A scrubbing brush under water pulls itself toward a ship's hull, and its spindle runs in a greased aluminium housing. This part closes the housing's lower end, holds the shaft seal and takes the pull. Heights are measured down from the housing's end face.

- Housing: 94 mm face, 52.02 bore, four M6 threads on a 78 circle.
- Lower bearing, 52 outside: its outer ring ends 2 mm inside the bore and must rest on this part. Only the ring's outermost 3 mm may be touched.
- Axial load 2.3 kN, downward.
- Shaft seal 35 x 47 x 7, running on a 35 mm sleeve.
- Below it turns a hub: a 48 mm neck whose end is 13 down, and a flange 26 down. Bolt heads on the flange sweep outside 105 mm diameter.
- Sand and shell fragments fly about; depth 50 m.
- Quantity: 36 a year.

The whole brush pull comes through this cap, so I start from the bearing. A spigot 51.9 across and 2 high enters the housing and meets the outer ring on a band from 46 to 50.8 mm, inside the ring's chamfer: 2,300/365 = 6.3 MPa. Four M6 screws share the load at 575 N each.

It is turned from 6061-T6, like metal to the housing, and anodised. The flange is 94 across and 12 thick. The 47 mm seal seat opens downward and ends on a shoulder, so the seal goes in from outside.

Grit would soon ruin the seal lip. A collar 4 mm thick therefore reaches 11 mm down round the hub's neck with 0.5 mm of radial gap, and stops 3 mm short of the flange. Debris has to climb that narrow ring first.

A face groove for a 60 x 2 O-ring, 1.5 deep, seals the joint inside the screw circle. It squeezes the cord by a quarter.

The part in build123d (millimetres):

```python
"""Seal cap. z = 0 is the flange's underside and z runs up; the housing's end face lies at z = 12."""

from build123d import *

CLEAR = {5: 5.5, 6: 6.6, 8: 9, 10: 11, 12: 13.5, 16: 17.5}
BEARING_D = 52
BEARING_RELIEF = 46
SEAL_D = 47
SEAL_W = 7
CAP_ORING = 60
ORING_CORD = 2
GROOVE_W, GROOVE_DEPTH = 2.8, 1.5  # squeezes the cord by a quarter
LEAD = 0.5  # lead-in chamfer
HUB_NECK = 48
CAP_T = 12
CAP_D = 94
CAP_SPIGOT = 2
CAP_CIRCLE = 78
LIP_H, LIP_T, LIP_GAP = 11, 4, 0.5  # the cap's lip runs round the hub's neck and keeps grit from the seal
HIGH = (Align.CENTER, Align.CENTER, Align.MAX)


def half_section(*points):
    """The face through points (r, z) that a round piece is revolved from."""
    return Face(Wire.make_polygon([(r, 0, z) for r, z in points]))


def drill(d, depth):
    """A hole that goes down from each of the current locations."""
    Cylinder(d / 2, depth, align=HIGH, mode=Mode.SUBTRACT)


def groove_walls(bore):
    """The two diameters of the face groove for an O-ring of this bore."""
    return bore + ORING_CORD - GROOVE_W, bore + ORING_CORD + GROOVE_W


def oring_groove(bore, z):
    inner, outer = (d / 2 for d in groove_walls(bore))
    return half_section((inner, z), (outer, z), (outer, z - GROOVE_DEPTH), (inner, z - GROOVE_DEPTH))


r, bore, spigot, top = CAP_D / 2, SEAL_D / 2, BEARING_D / 2 - 0.05, CAP_T + CAP_SPIGOT
lip = HUB_NECK / 2 + LIP_GAP
with BuildPart() as cap:
    revolve(half_section((bore + LEAD, 0), (lip, 0), (lip, LEAD - LIP_H), (lip + LEAD, -LIP_H), (lip + LIP_T, -LIP_H), (lip + LIP_T, 0),
                         (r - 1, 0), (r, 1), (r, CAP_T), (spigot, CAP_T), (spigot, top - LEAD), (spigot - LEAD, top), (BEARING_RELIEF / 2, top),
                         (BEARING_RELIEF / 2, CAP_T), (bore - 3, CAP_T), (bore - 3, SEAL_W + 0.5), (bore, SEAL_W + 0.5), (bore, LEAD)), Axis.Z)
    revolve(oring_groove(CAP_ORING, CAP_T), Axis.Z, mode=Mode.SUBTRACT)
    with Locations((0, 0, CAP_T)), PolarLocations(CAP_CIRCLE / 2, 4, 45):
        drill(CLEAR[6], CAP_T)

result = cap.part
```
